On top of a 10 kV outdoor bushing, a cap closes the joint where the live stem leaves the insulator. Heights are from the top of the insulator's neck.

- The neck is 38 mm in diameter. On it lies a hard stop ring, 36 mm outside, 26 mm inside and 4 mm high, with the stem's rubber seal inside it.
- The cap must press the seal down to the ring's height, and keep the ring central. It must not touch the neck.
- An M12 stem passes through. Its thread begins 19 mm up, and a nut presses on the cap through a 24 mm washer, 2.5 mm thick.
- Rain must be kept off the joint.
- Weather: sun, rain, −25 to +40 °C.
- Three per transformer, 1,500 a year.

Porcelain stands sun and rain beside a 10 kV terminal without ageing, and this squat shape can be pressed, glazed and fired.

Underneath is a recess, 38 mm wide and 2.5 mm deep. Its floor lands on the 4 mm stop ring, so the cap's rim hangs 1.5 mm clear of the neck and no porcelain bears on porcelain. Fired sizes stray by some 3%: the recess may shrink to 36.9 mm and still takes the 36 mm ring. The 14 mm eye likewise still passes the M12 stem.

The body is 56.4 mm across at its widest, since the rounded lower edge takes off the corner of the 58 mm outline. So it overhangs the neck by 9 mm all round and shelters the joint. Between washer and ring it is 24.5 mm thick.

At 27 mm high, the cap puts the nut's seat 31 mm up, with 12 mm of spare thread below. The upper edge is rounded 14 mm, which still leaves a flat of about 27 mm for the washer.

The model, in OpenSCAD:

```openscad
// High-voltage cap. z = 0 is its rim, 1.5 mm above the top of the insulator's neck.
// HV_TOP (the neck's top) and HV_CAP_Z (the rim) are heights from the top of the transformer's cover.

$fn = 192;

STEM_SEAL_SET = 4;
HV_TOP = 182;
HV_CAP_Z = 183.5;
HV_CAP_D = 58;
HV_CROWN_D = 52;
HV_CAP_H = 27;
HV_STEM_HOLE = 14;
HV_CAP_RECESS_D = 38;

recess = HV_CAP_RECESS_D / 2;
eye = HV_STEM_HOLE / 2;
depth = HV_TOP + STEM_SEAL_SET - HV_CAP_Z;

function xy(corner) = [corner[0], corner[1]];
function unit(v) = v / norm(v);

// Points of the arc that rounds corner p between its neighbours a and b.
function rounded(a, p, b, radius, steps = 24) =
    let (
        u = unit(a - p),
        v = unit(b - p),
        half = acos(u * v) / 2,
        centre = p + unit(u + v) * radius / sin(half),
        from = p + u * radius / tan(half) - centre,
        start = atan2(from[1], from[0]),
        turn = (u[1] * v[0] - u[0] * v[1] > 0 ? 1 : -1) * (180 - 2 * half)
    )
    [for (i = [0 : steps])
        let (angle = start + turn * i / steps)
        centre + radius * [cos(angle), sin(angle)]];

// A closed outline through (u, v) corners; a third number rounds that corner.
module outline(corners) {
    n = len(corners);
    polygon([
        for (i = [0 : n - 1])
            let (corner = corners[i])
            each len(corner) == 3
                ? rounded(xy(corners[(i + n - 1) % n]), xy(corner),
                          xy(corners[(i + 1) % n]), corner[2])
                : [corner]
    ]);
}

// A body of revolution about z from its (r, z) half section.
module turned(profile) {
    rotate_extrude() outline(profile);
}

turned([
    [recess, 0, 1],
    [HV_CAP_D / 2, 0, 7],
    [HV_CROWN_D / 2, HV_CAP_H, 14],
    [eye, HV_CAP_H],
    [eye, depth, 0.5],
    [recess, depth, 0.5]
]);
```
